This ring ends one pressure tube of an underwater vehicle and plugs into the next. Measured from the joint face, it is bonded into a carbon tube of 155 mm outside and 145 H9 bore on one side. On the other it enters a 138 H8 bore, sealed twice, whose mouth is opened to 140 mm for the first 16.5 mm and held by six radial M4 screws 11 mm from the face, evenly spaced from the top. Pins of 3 mm at radius 74.3 mm clock it to the tube, 30° left of the bottom as seen from the spigot's end, and to the neighbour, 30° right of it. A battery frame's foot, 137.4 mm in diameter, rests inside it 21 to 35 mm into the tube side. A connector panel 80 x 36 mm with 10 mm corners, centred 22 mm above the axis, passes through to the other side. An M4 earth screw goes on the spigot's end. Outside is sea water at 30 bar; inside is air. We need 20 a year.

Every interface is a diameter, so the ring is turned from 6061-T6 and hard-anodised against the sea. That layer insulates, so the earth screw's thread and seat are masked from it.

The 44 mm spigot is 137.9 mm across, with two grooves of 132.4 mm root. A 3.5 mm O-ring in the 2.8 mm gap is squeezed 20%. The first 15 mm is a 139.8 mm land that fills the wider mouth and takes the screw threads. There the passage narrows from 115 to 111 mm, which leaves 4 mm of metal under the blind holes. The panel's corners reach 52.4 mm from the axis and still pass.

A 4 mm flange carries the end thrust: 18,870 mm² x 3 N/mm² = 57 kN, under 20 MPa on the joint face.

The sleeve is 144.8 mm across, for a glue line of at least 0.1 mm. Its 138 mm bore guides the foot, and a 5 mm cone opening to 143 mm leads the foot in.

The model, in build123d:

```python
"""Spigot ring."""

import math
from typing import NamedTuple
from build123d import *

HULL_D, WALL = 155, 5
TUBE_BORE = HULL_D - 2 * WALL
FLANGE = 4
SLEEVE_END = 40
SLEEVE_D = TUBE_BORE - 0.2
LEAD_IN, LEAD_IN_D = 5, 143  # the cone at the sleeve's end lifts the battery frame's foot into the bore
INDEX_D = 3
INDEX_R = 74.3
INDEX_ANGLE = 240
SEAL_BORE, SPIGOT_D, SPIGOT_LENGTH = 138, 137.9, 44  # 138 H8/f7
GROOVE_D = 132.4
GROOVE_WIDTH = 4.8
GROOVES = (23, 33)
LAND_D = 139.8
LAND_END = 15
PASSAGE_D, WAIST_D, WAIST_END = 115, 111, 17  # through the spigot; the waist leaves 4 of wall under the wet screw holes
RING_SCREW_X = 11
RING_ANGLES = range(30, 360, 60)
DIAGONALS = range(45, 360, 90)
FACE_SCREW_R = 62  # the earth screw on the spigot's end
DOWN = (Align.CENTER, Align.CENTER, Align.MAX)
FORE = (1, 0, 0)
AFT = (-1, 0, 0)
PORT = (0, 1, 0)
TAP_DRILL = {3: 2.5, 4: 3.3, 5: 4.2, 6: 5, 8: 6.8, 10: 8.5}
PITCH = {3: 0.5, 4: 0.7, 5: 0.8, 6: 1, 8: 1.25, 10: 1.5}


def ray(angle):
    return Vector(0, -math.cos(math.radians(angle)), math.sin(math.radians(angle)))


def round_hull(x, angle, r):
    return Vector(x, 0, 0) + ray(angle) * r


def facing(point, way):
    """A place whose Z points along way, out of the work."""
    return Location(Plane(point, x_dir=PORT if abs(Vector(way).X) > 0.9 else FORE, z_dir=way))


def radial(x, angle, r):
    return facing(round_hull(x, angle, r), ray(angle))


class Drilled(NamedTuple):
    """Holes of one kind: the drill and its depth, a thread and its depth, a flat bottom or a countersink."""
    places: list
    d: float
    depth: float
    thread: int = 0
    thread_depth: float = 0
    flat: bool = False
    countersink: float = 0


def tapped(places, size, depth):
    return Drilled(places, TAP_DRILL[size], depth + 2 * PITCH[size], size, depth)


def sink(places, d, depth, above=0):
    """Round pockets under the places, in the piece that is being built."""
    with Locations(*[place * Pos(0, 0, above) for place in places]):
        Cylinder(d / 2, depth + above, align=DOWN, mode=Mode.SUBTRACT)


def drill(holes):
    for hole in holes:
        sink(hole.places, hole.d, hole.depth)
        if hole.thread:
            sink(hole.places, hole.thread, hole.thread_depth)
        if not hole.flat:
            with Locations(*[place * Pos(0, 0, -hole.depth) for place in hole.places]):
                Cone(0, hole.d / 2, 0.3 * hole.d, align=DOWN, mode=Mode.SUBTRACT)
        if hole.countersink:
            with Locations(*hole.places):
                Cone(0, hole.countersink / 2, hole.countersink / 2, align=DOWN, mode=Mode.SUBTRACT)


class Turned(NamedTuple):
    """A piece turned about X: outside and bore as (x, diameter) with x rising; grooves as (x, width, root diameter)."""
    outside: list
    bore: list = []
    grooves: list = []


def half_section(shape):
    bore = shape.bore or [(shape.outside[0][0], 0), (shape.outside[-1][0], 0)]
    with BuildSketch() as section:
        Polygon(*[(x, d / 2) for x, d in bore + shape.outside[::-1]], align=None)
        for x, width, root in shape.grooves:
            with Locations((x, root / 2)):
                Rectangle(width, 10, align=Align.MIN, mode=Mode.SUBTRACT)
    return section.sketch


def seal_grooves(mouth, way=1):
    return [(mouth + way * x - GROOVE_WIDTH * (way < 0), GROOVE_WIDTH, GROOVE_D) for x in GROOVES]


def spigot(mouth, way=1):
    """A spigot's outline from its shoulder over the screws' land to its tip, with lead-ins."""
    steps = [(0, LAND_D), (LAND_END, LAND_D), (LAND_END + 1, SPIGOT_D), (SPIGOT_LENGTH - 2, SPIGOT_D), (SPIGOT_LENGTH, SPIGOT_D - 1.5)]
    return [(mouth + way * x, d) for x, d in steps][::way]


def passage(mouth, way=1):
    """A spigot's bore, from its waist to its tip."""
    steps = [(WAIST_END, WAIST_D), (WAIST_END + 2, PASSAGE_D), (SPIGOT_LENGTH - 0.5, PASSAGE_D), (SPIGOT_LENGTH, PASSAGE_D + 1)]
    return [(mouth + way * x, d) for x, d in steps][::way]


def sleeve_outside(start, end):
    return [(start, SLEEVE_D), (end - 0.3, SLEEVE_D), (end, SLEEVE_D - 0.6)]


def sleeve_bore(start, end):
    return [(start, SEAL_BORE), (end - LEAD_IN, SEAL_BORE), (end, LEAD_IN_D)]


def index_spot(x, way, ring_way=1):
    """Where the pin of a ring lies whose bore runs ring_way."""
    return facing(round_hull(x, 270 + ring_way * (INDEX_ANGLE - 270), INDEX_R), way)


def ring_screw_threads(x, depth=8):
    return tapped([radial(x, angle, LAND_D / 2) for angle in RING_ANGLES], 4, depth)


def face_screws(x, way, angles=DIAGONALS):
    return [facing(round_hull(x, angle, FACE_SCREW_R), way) for angle in angles]


PIN_SEAT_D, PIN_HOLE_D = INDEX_D + 0.1, INDEX_D + 0.2  # an index pin is bonded in the first, and slips into the second
SPIGOT_RING = Turned(spigot(0, -1) + [(0, HULL_D), (FLANGE, HULL_D)] + sleeve_outside(FLANGE, SLEEVE_END),
                     passage(0, -1) + [(0, WAIST_D)] + sleeve_bore(10, SLEEVE_END), seal_grooves(0, -1))
BOND_SCREW = face_screws(-SPIGOT_LENGTH, AFT, [90])  # for the earth lead
SPIGOT_RING_HOLES = [ring_screw_threads(-RING_SCREW_X), tapped(BOND_SCREW, 4, 10),
                     Drilled([index_spot(0, AFT)], PIN_SEAT_D, FLANGE + 1), Drilled([index_spot(0, AFT, -1)], PIN_HOLE_D, FLANGE + 1)]
shape = SPIGOT_RING
holes = SPIGOT_RING_HOLES

with BuildPart() as piece:
    revolve(half_section(shape), Axis.X)
    drill(holes)

result = piece.part
```
